This tray carries every module of a round floor robot, 330 mm across and about 3.2 kg. Sizes are in mm from the floor under its centre, x forward, ±y for pairs.
- Wheel arms: 8 mm pivot stubs at x 42.9, z 28.8, near y ±77 and ±142; separate housings close them from above.
- Caster: 5 mm stem with snap ring at x 128, its roller trailing 9 behind; pulls out by hand.
- Brush head: 4 mm trunnions at x −41, z 31.5, from y ±71 to ±77.
- Side brush motors: 30 mm faces at (93, ±97), z 27.
- Fan motor: 32 mm, in a rubber sleeve, at (40, 51).
- Battery: 68 x 75 x 19.5, from below, x 22 to 91, y −56 to 20.
- Tank: slides in from behind, 227 wide; rails run at z 22.
- Top shell: screw posts end at z 62, at (118, ±86), (69, ±82), (−20, ±150), (−94, ±125).
- Main board: underside at z 50.
- Bumper: 3.5 travel, on four posts at (135, ±56) and (12, ±153); leaf springs screwed down at (144, ±22), switches at (131, ±72).
- Cliff sensors: 9 x 16, looking down through the floor at (144.5, ±36) and (74, ±123). Carpet sensor: in a rubber sleeve at (86, 35).
- Right rear: speaker at z 55, power switch at z 31, the tank's contacts at y −90, z 34.
- Air ducts: one screw from above at (77, 51), z 60; two from below at (−62, 82) and (−62, 128).
- Bottom cover and battery door: screwed from below to posts that end at z 17.
- Knocks and wet floors; 40,000 a year.

One moulding holds all these modules, so their positions come from one mould and need no adjusting. ABS is tough enough for knocks and isn't harmed by mop water.

The base is a 2 mm floor from z 20 to 22. Its cut edge is the track for the tank's rails. Everything else rises or hangs along z, so a plain two-part mould makes it. That is why the wheel and brush pivots lie in open saddles instead of closed holes.

The top's eight screws run up hollow tubes to z 62. The tubes keep walls near 1.8 mm where solid posts would sink, and the screws stay short.

The caster's socket narrows to a waist. A 25 degree cone closes the snap ring going in, and a 45 degree cone closes it coming out, so the caster holds but still pulls free. Wells with rounded roots stiffen the floor at the side brush motors, the fan and the battery.

CAD program (FreeCAD, mm):

```python
"""Chassis."""

import math
import FreeCAD as App
import Part
from FreeCAD import Vector

DRAFT = 0.6
SLOPE = math.tan(math.radians(DRAFT))
WALL = 2
CORNER_R, RIB_R = WALL / 2, 0.8  # inside corners of walls, and of thinner walls and ribs
LARGE = {"boss": 6.4, "pilot": 2.3, "clear": 3.3}  # for 2.9 thread-forming screws
SMALL = {"boss": 4.8, "pilot": 1.7, "clear": 2.5}  # for 2.2 thread-forming screws
TUBE_D, TUBE_BORE = 10.4, 6.8  # screw tubes
BODY_R = 165
NOSE_R = 157.5  # what the bumper covers
FLOOR_Z = 20
FLOOR_TOP = FLOOR_Z + WALL
SPRUE = (28, 27.5, 17)
BAY_Y = 114.3
SPEAKER_ANGLE = -108
SPEAKER_Z = 55
SPEAKER_R = 153
ROCKER_ANGLE, ROCKER_Z, ROCKER_R, ROCKER_BAY = -120, 31, 158.5, (23, 42)
BUMPER_Z = 24
BUMPER_TRAVEL = 3.5
BUMPER_STOP_Z = 28.5
RETAINER_BORE = 158.5
RETAINER_SCREW_ANGLES = (-72, -44, -7, 7, 44, 72)
LEAF_ROOT = (138, 27)
LEAF_Z = 32
LEAF_T = 0.3
LEAF_RADII = (3, 1.8)
LEAF_SEAT_Z = LEAF_Z - LEAF_RADII[1] - LEAF_T
BUMP_SWITCH = (131, 72)
AXLE_X = -10
TYRE_D = 66
AXLE_Z = TYRE_D / 2
ARM_TILT = 4.5
STAGES = ((0.5, 12, 48), (0.6, 12, 45), (0.7, 12, 48))  # module, pinion, wheel
SPANS = [m * (a + b) / 2 for m, a, b in STAGES]
ARM = sum(SPANS)
PIVOT_X = AXLE_X + ARM * math.cos(math.radians(ARM_TILT))
PIVOT_Z = AXLE_Z - ARM * math.sin(math.radians(ARM_TILT))
STUB_D = 8
WELL_X = (-47, 60.5)
SWITCH_PEG = 1.9
SWITCH_PILOT = 1.55
CASTER = (128, 0)
STEM_D = 5
SOCKET_Z = (31.2, 42.5)
SOCKET_WAIST_Z = 41.85
SIDE_BRUSH = (93, 97)
SIDE_SEAT_Z = 25
SIDE_SCREW_R = 10.5
INLET_Z = (25, 38)
HEAD_PIVOT, HEAD_SWING, TRUNNION_D, SADDLE_Y, HEAD_FRONT_X = (-41, sum(INLET_Z) / 2), (-4, 5), 4, 72, 15.5
HEAD_POST = (18.6, 30)
FORK_X = 22
FORK_T = 2.5
FORK_Z = FLOOR_TOP + (FORK_X - HEAD_PIVOT[0]) * math.sin(math.radians(-HEAD_SWING[0]))
HEAD_POST_Z = FORK_Z + FORK_T + (FORK_X - HEAD_PIVOT[0]) * math.sin(math.radians(HEAD_SWING[1]))
SADDLE_Z = HEAD_PIVOT[1] + TRUNNION_D / 2 + 0.1
FAN = (40, 51)
FAN_Z = (46.5, 58.5)
SUCTION_Z = (60, 70)
SUCTION_SCREWS = ((77, 51), (-30, 76))
EXHAUST_SCREWS = ((-62, 82), (-62, 128))
BATTERY_X, BATTERY_Y, BATTERY_Z, BATTERY_SOCKET = (22, 91), (-56, 20), (14, 36.5), (83, -45)
PIN_SEAT_Z = BATTERY_Z[1] + 2.3
SEAT_Z = 15
MAIN_BOARD_Z = 50
MAIN_BOARD_HOLES = ((72, -65.5), (96, 64), (124, 40), (124, -40), (44, 9))
CLIFF_SPOTS, CLIFF_W, CLIFF_EAR, CLIFF_Z = ((144.5, 36), (74, 123)), 16, 9.5, 28.5  # the front pair looks down 25 mm ahead of the caster's roller
SONAR, CONTACT_Y, CONTACT_Z = (86, 35), -90, 34
DOOR_SCREWS, COVER_SCREWS = ((56, -60.5), (56, 24.5)), ((22, 86), (22, -86), (88, 52), (30, -67))
TANK_X = (-162.5, -80)
NOSE_Y = 64
SIDES = (1, -1)
ORIGIN, UP = Vector(0, 0, 0), Vector(0, 0, 1)


def polar(r, angle, about=(0, 0)):
    return about[0] + r * math.cos(math.radians(angle)), about[1] + r * math.sin(math.radians(angle))


def bearing_of(a, b):
    return math.degrees(math.atan2(b[1] - a[1], b[0] - a[0]))


def both(*points):
    """Each point on the left and on the right."""
    return [(x, side * y) for x, y in points for side in SIDES]


def rect(x0, x1, y0, y1, z, r=0):
    """A rectangular wire at that height, with its corners rounded to r."""
    if not r:
        corners = ((x0, y0), (x1, y0), (x1, y1), (x0, y1), (x0, y0))
        return Part.makePolygon([Vector(x, y, z) for x, y in corners])
    centres = ((x1 - r, y1 - r), (x0 + r, y1 - r), (x0 + r, y0 + r), (x1 - r, y0 + r))
    arcs = [Part.makeCircle(r, Vector(x, y, z), UP, 90 * i, 90 * i + 90) for i, (x, y) in enumerate(centres)]
    edges = []
    for arc, following in zip(arcs, arcs[1:] + arcs[:1]):
        edges += [arc, Part.makeLine(arc.valueAt(arc.LastParameter), following.valueAt(following.FirstParameter))]
    return Part.Wire(edges)


def hull(circles, y):
    """The outline that a band takes round circles (centre, radius), listed counter-clockwise, seen from the right."""
    pairs = list(zip(circles, circles[1:] + circles[:1]))
    leaves = [bearing_of(a, b) - math.degrees(math.acos((ra - rb) / math.dist(a, b))) for (a, ra), (b, rb) in pairs]
    edges = []
    for ((a, ra), (b, rb)), start, end in zip(pairs, leaves, leaves[1:] + leaves[:1]):
        outline = (polar(ra, start, a), polar(rb, start, b), polar(rb, start + (end - start) % 360 / 2, b), polar(rb, end, b))
        p0, p1, p2, p3 = [Vector(x, y, z) for x, z in outline]
        edges += [Part.LineSegment(p0, p1).toShape(), Part.Arc(p1, p2, p3).toShape()]
    return Part.Face(Part.Wire(edges))


def slab(x0, x1, y0, y1, z0, z1, r=0):
    """A block that stands at z0 and narrows toward z1; up to 3 mm deep it needs no draft."""
    x0, x1 = sorted((x0, x1))
    y0, y1 = sorted((y0, y1))
    depth = abs(z1 - z0)
    if depth <= 3:
        return Part.Face(rect(x0, x1, y0, y1, min(z0, z1), r)).extrude(Vector(0, 0, depth))
    inset = SLOPE * depth
    tip = rect(x0 + inset, x1 - inset, y0 + inset, y1 - inset, z1, r - inset if r else 0)
    return Part.makeLoft([rect(x0, x1, y0, y1, z0, r), tip], True, True)


def sector(r0, r1, a0, a1, z0, z1):
    """A drafted piece of a ring, which stands at z0 and narrows toward z1."""
    inset = SLOPE * abs(z1 - z0)
    section = ((r0, z0), (r1, z0), (r1 - inset, z1), (r0 + inset, z1), (r0, z0))
    profile = Part.Face(Part.makePolygon([Vector(r, 0, z) for r, z in section]))
    ring = profile.revolve(ORIGIN, UP, a1 - a0 + 20).rotated(ORIGIN, UP, a0 - 10)
    wires = []
    for z, shift in ((z0, 0), (z1, inset)):
        corners = [polar(shift, a0 + 90, polar(r, a0)) for r in (r0 - 5, r1 + 5)]
        corners += [polar(shift, a1 - 90, polar(r, a1)) for r in (r1 + 5, r0 - 5)]
        wires.append(Part.makePolygon([Vector(x, y, z) for x, y in corners + corners[:1]]))
    return ring.common(Part.makeLoft(wires, True, True))


def radial(shape, angle):
    """Turns a shape so that its x points away from the robot's centre at that angle."""
    return shape.rotated(ORIGIN, UP, angle)


def level(body, z):
    """The edges that lie at that height."""
    def heights(edge):
        first, last = edge.FirstParameter, edge.LastParameter
        return [edge.valueAt(first + t * (last - first)).z for t in (0, 0.5, 1)]
    return [edge for edge in body.Edges if all(abs(height - z) < 0.01 for height in heights(edge))]


def edges_at(body, *points):
    return [min(body.Edges, key=lambda edge: edge.distToShape(Part.Vertex(*point))[0]) for point in points]


def join(body, *shapes):
    return body.fuse(list(shapes)).removeSplitter()


def hollow(body, core, z, r=CORNER_R):
    """A pocket whose floor, at z, meets its walls in a radius."""
    return body.cut(core.makeFillet(r, level(core, z)))


def join_rounded(body, foot, r=CORNER_R):
    """Adds a pad or post, and blends it into the floor that it stands on."""
    body = join(body, foot)
    root = []
    for edge in level(body, FLOOR_TOP):
        middle = edge.valueAt((edge.FirstParameter + edge.LastParameter) / 2)
        if foot.distToShape(Part.Vertex(middle))[0] < 0.01:
            root.append(edge)
    return body.makeFillet(r, root)


def pins(points, d, z0, z1, draft=None, seam=0):
    """Round posts or core pins, d across at z0, with their seam at that angle."""
    depth = abs(z1 - z0)
    draft = (DRAFT if depth > 3 else 0) if draft is None else draft
    tip = d / 2 - depth * math.tan(math.radians(draft))
    low, high = (d / 2, tip) if z1 > z0 else (tip, d / 2)
    solids = []
    for x, y in points:
        foot = Vector(x, y, min(z0, z1))
        solid = Part.makeCone(low, high, depth, foot) if draft else Part.makeCylinder(d / 2, depth, foot)
        solids.append(solid.rotated(foot, UP, seam) if seam else solid)
    return solids


def posts(body, points, d, z0, z1, draft=None, seam=0):
    return join(body, *pins(points, d, z0, z1, draft, seam))


def holes(body, points, d, z0, z1, draft=None):
    return body.cut(pins(points, d, z0, z1, draft))


def bosses(body, points, root, tip, size=LARGE, floor=0.6, seam=0):
    """Screw bosses, cored from the tip to floor past the root."""
    body = posts(body, points, size["boss"] + 2 * SLOPE * abs(tip - root), root, tip, seam=seam)
    return holes(body, points, size["pilot"], tip, root - math.copysign(floor, tip - root), draft=0.52)


def tubes(body, points, z0, z1, hole=LARGE["clear"]):
    """Screw tubes that rise from a floor whose underside is at z0; the head bears one wall under z1."""
    body = posts(body, points, TUBE_D + 2 * SLOPE * (z1 - z0 - WALL), z0 + 1, z1)
    body = holes(body, points, TUBE_BORE + 2 * SLOPE * (z1 - z0 - WALL), z0, z1 - WALL, draft=DRAFT)
    return holes(body, points, hole, z1, z1 - WALL)


def towers(body, points, z0, z1):
    """Tall screw bosses: a hollow foot, and a boss on it."""
    body = tubes(body, points, z0, z1 - 9, hole=LARGE["pilot"] - 0.2)
    return bosses(body, points, z1 - 9, z1)


SHELL_SCREWS = both((118, 86), (69, 82), (-20, 150), (-94, 125))
SHELL_SCREW_Z = 62
WELL_SCREWS = ((-31, 146.3), (28, 146.3), (54, 73))
SADDLE_SCREWS = both((HEAD_PIVOT[0] - 5.3, SADDLE_Y + 4.6))
GUIDES = both((135, 56), (12, 153))
LEAF_SCREW, LEAF_PEG = ((LEAF_ROOT[0] + 6, LEAF_ROOT[1] - back) for back in (5, 12))
CLIFFS = [(spot, bearing_of((0, 0), spot)) for spot in both(*CLIFF_SPOTS)]
CLIFF_SCREWS = [polar(-CLIFF_EAR, a, spot) for spot, a in CLIFFS]


def switch_holes(at):
    """A microswitch sits on a peg, and is screwed down by its other hole."""
    return [(at[0] - 4.2, at[1] + s * 3.25) for s in SIDES]


# floor
front = Part.makeCylinder(NOSE_R, WALL, Vector(0, 0, FLOOR_Z), UP, 189.2).rotated(ORIGIN, UP, -94.6)
rear = Part.makeCylinder(BODY_R - 2.4, WALL, Vector(0, 0, FLOOR_Z), UP, 170.8).rotated(ORIGIN, UP, 94.6)
openings = [
    (-170, TANK_X[1] + 1, -BAY_Y, BAY_Y),
    (-90, 0, -NOSE_Y - 0.8, NOSE_Y + 0.8),
    (-36, HEAD_FRONT_X, -95.5, 95.5),
    (HEAD_PIVOT[0] - 3.8, 0, 0.1 - SADDLE_Y, SADDLE_Y - 0.1),
    (-170, -113, -BODY_R, BODY_R),
]
for s in SIDES:
    openings += [(WELL_X[0] + WALL, WELL_X[1] - WALL, s * 100, s * 141), (27.5, WELL_X[1] - WALL, s * 78.7, s * 110)]
chassis = join(front, rear)
for opening in openings:
    chassis = chassis.cut(slab(*opening, FLOOR_Z, FLOOR_TOP))
chassis = chassis.removeSplitter()

for s in SIDES:
    # tank bay, and the wall behind the bumper's gap
    chassis = join(
        chassis,
        slab(-86, -76.7, s * 117.5, s * 119.8, FLOOR_TOP, 44),
        slab(-79, -76.7, s * 67.5, s * 119.8, FLOOR_TOP, 44),
        slab(-79, -45, s * 67.5, s * 69.8, FLOOR_TOP, 44),
    )
    chassis = chassis.makeFillet(CORNER_R, edges_at(chassis, (-76.7, s * 95, FLOOR_TOP), (-60, s * 69.8, FLOOR_TOP), (-76.7, s * 69.8, 33)))
    chassis = join(chassis, sector(NOSE_R - 2.4, NOSE_R, *sorted((s * 91, s * 95)), FLOOR_TOP, SHELL_SCREW_Z - 0.3))
    # saddles for the wheel arm's pivots; they also locate the wheel housing
    chassis = join(chassis, *[slab(PIVOT_X - 6.8, PIVOT_X + 6.8, s * y, s * (y + 3), FLOOR_TOP, PIVOT_Z) for y in (75.7, 141)])
    for way in SIDES:
        corners = [Vector(PIVOT_X + way * out, s * 75, PIVOT_Z + up) for out, up in ((5.9, 0.1), (7, 0.1), (7, -1), (5.9, 0.1))]
        chassis = chassis.cut(Part.Face(Part.makePolygon(corners)).extrude(Vector(0, s * 70, 0)))
    chassis = chassis.cut(Part.makeCylinder((STUB_D + 0.25) / 2, 70, Vector(PIVOT_X, s * 75, PIVOT_Z), Vector(0, s, 0)))
    # saddle for the brush head's trunnion
    chassis = join(chassis, slab(HEAD_PIVOT[0] - 4.3, HEAD_PIVOT[0] + 4.3, s * SADDLE_Y, s * (SADDLE_Y + 3.2), FLOOR_TOP, SADDLE_Z))
    chassis = bosses(chassis, [SADDLE_SCREWS[s < 0]], FLOOR_TOP, SADDLE_Z, seam=-45 * s)
    slot = hull([(HEAD_PIVOT, TRUNNION_D / 2 + 0.1), ((HEAD_PIVOT[0], SADDLE_Z + 1), TRUNNION_D / 2 + 0.2)], s * (SADDLE_Y - 1))
    chassis = chassis.cut(slot.extrude(Vector(0, s * 7, 0)))
    # side brush seat
    seat = [(SIDE_BRUSH[0], s * SIDE_BRUSH[1])]
    chassis = join_rounded(chassis, pins(seat, 39, FLOOR_TOP, SIDE_SEAT_Z + WALL)[0])
    chassis = hollow(chassis, pins(seat, 35, FLOOR_Z, SIDE_SEAT_Z)[0], SIDE_SEAT_Z)
    chassis = holes(chassis, seat, 9, SIDE_SEAT_Z, SIDE_SEAT_Z + WALL)
    chassis = holes(chassis, [polar(SIDE_SCREW_R, a, seat[0]) for a in (0, 180)], 3.3, SIDE_SEAT_Z, SIDE_SEAT_Z + WALL)

# caster well, whose front stops the bumper, and socket
chassis = join_rounded(chassis, pins([CASTER], 52.6, FLOOR_TOP, 28.5)[0])
stop = sector(RETAINER_BORE - 5, RETAINER_BORE, -3, 3, FLOOR_TOP, BUMPER_STOP_Z)
chassis = join(chassis, stop.translated(Vector(-BUMPER_TRAVEL, 0, 0)))
chassis = posts(chassis, [CASTER], 14.6, 28.5, SOCKET_Z[0] + WALL)
chassis = posts(chassis, [CASTER], 9.6, SOCKET_Z[0] + WALL, SOCKET_Z[1])
chassis = hollow(chassis, pins([CASTER], 48.6, FLOOR_Z, 26.5)[0], 26.5)
chassis = holes(chassis, [CASTER], 10.6, 26.5, SOCKET_Z[0])
chassis = holes(chassis, [CASTER], STEM_D + 0.35, SOCKET_Z[0], SOCKET_Z[1], 0.52)
# cones that close the stem's ring: 25 degrees going in, 45 coming out
chassis = holes(chassis, [CASTER], STEM_D + 2, SOCKET_Z[0], SOCKET_Z[0] + 2, 25)
lead = SOCKET_Z[1] - SOCKET_WAIST_Z
chassis = holes(chassis, [CASTER], STEM_D + 0.15 + 2 * lead, SOCKET_Z[1], SOCKET_Z[1] - lead - 0.1, 45)

# battery well
well = slab(BATTERY_X[0] - WALL, BATTERY_X[1] + WALL, BATTERY_Y[0] - WALL, BATTERY_Y[1] + WALL, FLOOR_TOP, BATTERY_Z[1] + WALL, 4)
chassis = join_rounded(chassis, well)
chassis = hollow(chassis, slab(*BATTERY_X, *BATTERY_Y, FLOOR_Z, BATTERY_Z[1], 1.4), BATTERY_Z[1])
socket = Vector(*BATTERY_SOCKET, 0)
chassis = join(chassis, slab(-8.6, 8.6, -10.6, 10.6, BATTERY_Z[1] + WALL, PIN_SEAT_Z + WALL, 2).translated(socket))
chassis = chassis.cut(slab(-6.6, 6.6, -8.6, 8.6, BATTERY_Z[1], PIN_SEAT_Z).translated(socket))
chassis = chassis.cut(slab(-5, 5, -7, 7, PIN_SEAT_Z, PIN_SEAT_Z + WALL).translated(socket))

# fan seat and carpet sensor seat
chassis = join_rounded(chassis, pins([FAN], 42, FLOOR_TOP, FAN_Z[0] - 3)[0])
chassis = hollow(chassis, pins([FAN], 38, FAN_Z[0] - 3, FLOOR_TOP)[0], FLOOR_TOP)
chassis = chassis.cut(sector(15, 23, -20, 8, FAN_Z[0] - 3, FLOOR_TOP).translated(Vector(*FAN, 0)))
chassis = join_rounded(chassis, pins([SONAR], 21.6, FLOOR_TOP, 28)[0], RIB_R)
chassis = holes(chassis, [SONAR], 18, 28, FLOOR_Z)

# speaker plate, rocker bay, notch for the contact block
chassis = join_rounded(chassis, radial(slab(SPEAKER_R - 2.6, SPEAKER_R, -12, 12, FLOOR_TOP, SPEAKER_Z + 12), SPEAKER_ANGLE))
bay = [slab(ROCKER_R - WALL, ROCKER_R, -13.3, 13.3, FLOOR_TOP, ROCKER_BAY[1] + 2)]
for s in SIDES:
    bay.append(slab(ROCKER_R - 1, BODY_R - 3, s * 11.5, s * 13.3, FLOOR_TOP, ROCKER_BAY[1] + 2))
chassis = join(chassis, *[radial(wall, ROCKER_ANGLE) for wall in bay])
chassis = chassis.cut(radial(slab(ROCKER_R - 4, ROCKER_R + 1, -4.6, 4.6, ROCKER_BAY[1] + 2, ROCKER_Z - 6.8), ROCKER_ANGLE))
chassis = chassis.cut(slab(-81, -75, CONTACT_Y - 12.2, CONTACT_Y + 12.2, 44, CONTACT_Z - 4))

# bosses, and a stub in the middle for the sprue
chassis = posts(chassis, [SPRUE[:2]], 4, FLOOR_Z, SPRUE[2])
chassis = tubes(chassis, SHELL_SCREWS, FLOOR_Z, SHELL_SCREW_Z)
chassis = towers(chassis, MAIN_BOARD_HOLES[:4], FLOOR_Z, MAIN_BOARD_Z)
chassis = bosses(chassis, MAIN_BOARD_HOLES[4:], BATTERY_Z[1] + WALL, MAIN_BOARD_Z)
chassis = towers(chassis, SUCTION_SCREWS[:1], FLOOR_Z, SUCTION_Z[0])
chassis = bosses(chassis, [HEAD_POST], FLOOR_TOP, HEAD_POST_Z, {**LARGE, "boss": 5.4})
chassis = bosses(chassis, CLIFF_SCREWS, FLOOR_TOP, CLIFF_Z, SMALL)
chassis = bosses(chassis, both(LEAF_SCREW), FLOOR_TOP, LEAF_SEAT_Z, SMALL)
chassis = posts(chassis, both(LEAF_PEG), SMALL["boss"], 28.5, LEAF_SEAT_Z)
chassis = posts(chassis, both(LEAF_PEG), SMALL["clear"] - 0.1, LEAF_SEAT_Z, LEAF_SEAT_Z + 1.8)
peg, screw = switch_holes(BUMP_SWITCH)
chassis = posts(chassis, both(peg), SWITCH_PEG, FLOOR_TOP, FLOOR_TOP + 3)
chassis = posts(chassis, both(screw), SMALL["boss"], FLOOR_Z, FLOOR_Z - 2.5)
chassis = holes(chassis, both(screw), SWITCH_PILOT, FLOOR_TOP, FLOOR_Z - 2.5)
retainer_posts = [polar(RETAINER_BORE - 2.5, a, (-BUMPER_TRAVEL, 0)) for a in RETAINER_SCREW_ANGLES[2:4]]
chassis = posts(chassis, retainer_posts, 5, FLOOR_TOP, BUMPER_Z + 0.2)
chassis = posts(chassis, GUIDES, 5.6, 17.5, BUMPER_Z + 0.2, 0)
chassis = holes(chassis, GUIDES, LARGE["pilot"], BUMPER_Z + 0.2, 17.5)
for door_screw, seam in zip(DOOR_SCREWS, (90, -90)):
    chassis = posts(chassis, [door_screw], LARGE["boss"], FLOOR_TOP, 26, seam=seam)
chassis = posts(chassis, COVER_SCREWS, LARGE["boss"], FLOOR_TOP, 26)
chassis = posts(chassis, DOOR_SCREWS + COVER_SCREWS, LARGE["boss"], FLOOR_Z, SEAT_Z + WALL)
chassis = holes(chassis, DOOR_SCREWS + COVER_SCREWS, LARGE["pilot"], SEAT_Z + WALL, 26)
chassis = holes(chassis, both(*WELL_SCREWS) + list(EXHAUST_SCREWS), LARGE["clear"], FLOOR_Z, FLOOR_TOP)
for spot, angle in CLIFFS:
    window = slab(-4.7, 4.7, -CLIFF_W / 2 - 0.2, CLIFF_W / 2 + 0.2, FLOOR_Z, FLOOR_TOP, 1)
    chassis = chassis.cut(radial(window, angle).translated(Vector(*spot, 0)))

result = chassis.removeSplitter()
Part.show(result)
```
